The fork of a large twin-wheel caster has two upright legs, 25 mm thick and 350 mm apart inside, welded under a flat top plate. When the cart turns, the floor pushes the wheels sideways with up to 21 kN and tries to fold the legs over. Design a member that braces the legs against each other at their front edges, which run 70 mm down from the top plate before they slope away. The wheels, 450 mm in diameter, turn on an axle 340 mm behind those edges and 243 mm below the top plate. Output is 60 forks a year, one member in each.

At the legs' front edges the wheels are far enough away for a simple crosspiece, so nothing needs to be curved or cut out.

It is a flat bar on edge, 350 mm long, 70 mm high and 20 mm thick, in S355, which makes it easy to weld to legs of similar thickness. It is sawn square and used as it is. The height matches the straight part of the legs' edges, so each end gets a weld over the full 70 mm and nothing hangs below.

Pushed endways by the whole 21 kN, it bears only 21,000/(70 × 20) = 15 MPa. Its real work is to keep the corners square, and for that the 70 mm of height counts. The bar's rear face stays about 140 mm clear of the tyres.

The part in CadQuery (millimetres):

```python
"""Fork tie."""

import cadquery as cq

RIB_T = 20
CASTER_W = 160  # width of each of the two tyres
FORK_IN = CASTER_W + 15

TIE_H = 70
length = 2 * FORK_IN
width = RIB_T
height = TIE_H

result = cq.Workplane("XY").box(length, width, height, centered=(True, True, False))
```
